A model helicopter's tail rotor sits at the end of a long boom, with its drive belt inside. Distances are measured forward from the tail shaft.

- Tail housing: a 22 mm socket with its floor at 22 mm. An M3 screw enters from the left at 36 mm to fix the angle.
- Frame clamps: 22 mm bore, 8 mm wide, at 659 and 705 mm. The front one has an M3 screw from above, which must stop the boom from turning.
- To tension the belt, the boom slides 4 mm forward and 3 mm back from its middle position. Nothing may pass 716 mm.
- The belt's two runs twist inside a circle of 18 mm and must not rub.
- Side load at the tail shaft: 11 N. Two struts brace the boom at 275 mm.
- Low mass matters.
- 300 a year.

The clamps fix the outside at 22 mm and the belt needs 18 mm inside, so the wall is what I can choose. A wall of 0.8 mm gives a 20.4 mm bore and 1.2 mm of room round the belt.

Even with the struts off, the tail load gives 11 × 655 = 7,200 N mm at the rear clamp, or 7,200/272 = 26 MPa, far below what 6061 bears. The tube weighs about 99 g.

With 4 mm kept free for sliding, the front end stands at 712 mm, so the length is 690 mm.

An open slot, 3.2 mm wide, runs back from the front end along the top. The clamp's screw stands in it, so the boom can slide but not turn. A 3.2 mm hole in the left wall, 14 mm from the rear end, takes the housing's screw.

Stock tube is sawn to length, slotted, drilled and painted.

The part in build123d (millimetres):

```python
"""Boom. A screw in the front clamp runs in its slot, and one in the tail housing stands in its hole: the tail can't turn.

z = 0 is the boom's rear end, 22 mm forward of the tail shaft; z runs forward, y up and x left.
boom_front, tail_x and clamp_xs are measured forward from the main rotor's mast."""

from build123d import *

X = Vector(1, 0, 0)
Z = Vector(0, 0, 1)
BASE = (Align.CENTER, Align.CENTER, Align.MIN)
CLEAR = {2: 2.1, 2.5: 2.7, 3: 3.2, 4: 4.3}
boom_d = 22
boom_wall = 0.8
boom_front = -16
tail_x = -728
boom_slack = 4  # it slides so far forward to take its belt, and 3 back to tension it
clamp_xs = (-23, -69)
socket_bore_x = 22
fin_screws = [(12, -7), (12, 7), (36, 0)]
boom_l = boom_front - tail_x - socket_bore_x


def at(point, way=Z, x=None):
    """A place whose z axis points along way."""
    return Plane(Vector(point), x_dir=x, z_dir=way).location


def hole(point, way, d, depth, mouth=0.0):
    with Locations(at(point, way)):
        Cylinder(d / 2, depth, align=BASE, mode=Mode.SUBTRACT)
        if mouth:
            Cone(d / 2 + mouth, d / 2, mouth, align=BASE, mode=Mode.SUBTRACT)


def rod(d, length, wall=0.0):
    with BuildPart() as part:
        Cylinder(d / 2, length, align=BASE)
        if wall:
            Cylinder(d / 2 - wall, length, align=BASE, mode=Mode.SUBTRACT)
    return part.part


boom_slot_end, boom_pin_z = boom_l - (boom_front - clamp_xs[0]) - boom_slack, fin_screws[2][0] - socket_bore_x

with BuildPart() as part:
    add(rod(boom_d, boom_l, boom_wall))
    with BuildSketch(Plane.XZ):
        SlotCenterPoint((0, boom_l), (0, boom_slot_end), CLEAR[3])
    extrude(amount=-boom_d, mode=Mode.SUBTRACT)
    hole((0, 0, boom_pin_z), X, CLEAR[3], boom_d)

result = part.part
```
